A soft rubber body, 52 mm long, has air chambers round a central bore of 6 mm. When they are filled to 60 kPa, they press the bore's wall inward and would close it on the tube and lines inside. We need a stiffener that keeps it round.

It will be moulded into that wall, which lies between radii 3.0 and 3.7 mm. Rubber must cover it on both sides. Measured from the body's middle, hard spigots enter the bore from 23 mm outward at each end. Between them the body stretches by 13 mm and bends through a right angle, about 200 times in its life, and the stiffener should hinder neither. Its ends must not work their way out of the rubber.

Sixty are needed a year.

Something stiff round the bore but yielding along it is an open coil. I wind it on a mandrel from hard flat stainless wire, 0.15 mm thick radially and 0.3 mm wide.

There are 42 turns at a pitch of 1.2 mm. When the body is stretched, the pitch grows to about 1.54 mm, and a turn then carries 0.06 x 1.54 x 3.7 / 3.2 = 0.11 N/mm. A ring of this wire buckles at 3EI/R³ = 3 x 16.3 / 33.5 = 1.5 N/mm, more than ten times as much.

The mean diameter is 6.45 mm. That leaves 0.15 mm of rubber toward the bore and 0.4 mm toward the chambers.

The coil is 50.4 mm long, so each end lies 2.2 mm over a spigot. The rubber hardly moves there, and the wire's end has no reason to cut through.

The part in CadQuery (millimetres):

```python
"""Bore coil. Open turns of flat wire that keep the chambers from closing the bore. It is buried in the rubber, and both its ends lie over the spigots, where nothing flexes.
x runs along the bore's axis from one end of the coil, so the body's middle is at x = 25.2"""

import cadquery as cq

BORE_D = 6
COIL_WIDTH, COIL_THICKNESS, COIL_TURNS, COIL_PITCH = 0.3, 0.15, 42, 1.2  # flat catheter wire
COIL_COVER = 0.15  # of rubber, between wire and bore
COIL_R = (BORE_D + COIL_THICKNESS) / 2 + COIL_COVER

turn = cq.Wire.makeHelix(COIL_PITCH, COIL_TURNS * COIL_PITCH, COIL_R, dir=cq.Vector(1, 0, 0))

coil = (
    cq.Workplane(cq.Plane(origin=turn.startPoint(), xDir=(0, 0, 1), normal=turn.tangentAt(0)))
    .rect(COIL_THICKNESS, COIL_WIDTH)
    .sweep(turn, isFrenet=True)
)

result = coil
```
